Between a liquid tank and its flat top plate, splashes must be kept in while the robot that carries them brakes and turns. The plate measures 260 × 248 mm. The tank's mouth below is 212 × 200 mm, and spacers at the screws hold the two faces 5 mm apart. Seen from the middle, the M4 screws are at (±114, ±108), (±118, 0) and (0, ±112), each with a nut head 9 mm across. A mist pipe of 63 mm passes through the centre; a collar on it, 75 mm across, ends level with the tank's top and has to be pressed down from the plate. A filler neck with a 66 mm flange hangs from the plate at (-75, 5). The liquid is a disinfectant, and the pressure stays under 0.01 bar. One per robot, 100 a year.

There is almost no pressure, but the tank's top is a plastic moulding and not quite flat. A soft closed-cell EPDM foam suits that. It is laser-cut from 7 mm sheet, so the 5 mm gap squeezes it by 2 mm.

I leave it a full sheet and not a frame. The middle then also lies between plate and pipe collar, where it seals round the pipe and holds it down. The pipe's hole is 60 mm, so the foam stretches by 3 mm and hugs it. The neck's hole is 67 mm, just clear of its flange.

Outside it measures 256 × 244 mm, 2 mm inside the plate's edge all round, so that it does not show when squeezed. The screw holes are 9 mm, to let the nut heads in. Between the neck's hole and the screw at (-118, 0) 5 mm of foam remains, the narrowest place.

The part in build123d (millimetres):

```python
"""Top gasket."""

import math
from build123d import *

def sin(angle): return math.sin(math.radians(angle))


def tan(angle): return math.tan(math.radians(angle))


def corners(x, y, at=(0, 0)):
    return [(at[0] + i * x, at[1] + j * y) for i in SIDES for j in SIDES]


def oblong(w, h, r=0, at=(0, 0)):
    return [(at[0] + i * w / 2, at[1] + j * h / 2, r) for i, j in ((1, -1), (1, 1), (-1, 1), (-1, -1))]


SIDES, CENTRE = (1, -1), [(0, 0)]
PLATE_W = 260
PLATE_L = 248
RISER_D = 63
FILLER_AT = (-75, 5)
TOP_GASKET_T = 7
FILLER_D = 60
PLATE_SCREWS = corners(114, 108) + [(118, 0), (-118, 0), (0, 112), (0, -112)]
CUT = Mode.SUBTRACT


def rounded(points):
    """A closed wire through (u, v) or (u, v, corner radius)."""
    spots, turns = [Vector(p[0], p[1]) for p in points], []
    for k, p in enumerate(points):
        here = spots[k]
        back, on = (spots[k - 1] - here).normalized(), (spots[(k + 1) % len(spots)] - here).normalized()
        radius, half = p[2] if len(p) > 2 else 0, back.get_angle(on) / 2
        run = radius / tan(half)
        turns.append((here + back * run, here + (back + on).normalized() * (radius / sin(half) - radius), here + on * run) if radius else (here,))
    edges = []
    for turn, after in zip(turns, turns[1:] + turns[:1]):
        if len(turn) > 1:
            edges.append(Edge.make_three_point_arc(*turn))
        if (after[0] - turn[-1]).length > 1e-6:
            edges.append(Edge.make_line(turn[-1], after[0]))
    return Wire(edges)


def sketch(plane, points):
    """The face inside an outline, looking along the plane's normal."""
    face = Face(rounded(points))
    return (face if face.normal_at().Z > 0 else -face).moved(plane.location)


def slab(plane, points, depth, mode=Mode.ADD):
    extrude(sketch(plane, points), amount=depth, dir=plane.z_dir, mode=mode)


def pins(plane, points, d, length, mode=Mode.ADD):
    """Round bosses on the plane, along its normal (against it for a negative length)."""
    with Locations(*[plane.location * Pos(u, v, length / 2) for u, v in points]):
        Cylinder(d / 2, abs(length), mode=mode)


def holes(plane, points, d, depth):
    pins(plane, points, d, depth, CUT)


with BuildPart() as p:
    slab(Plane.XY, oblong(PLATE_W - 4, PLATE_L - 4, 10), TOP_GASKET_T)
    for points, d in ((CENTRE, RISER_D - 3), ([FILLER_AT], FILLER_D + 7), (PLATE_SCREWS, 9)):  # it hugs the riser
        holes(Plane.XY, points, d, TOP_GASKET_T)

result = p.part
```
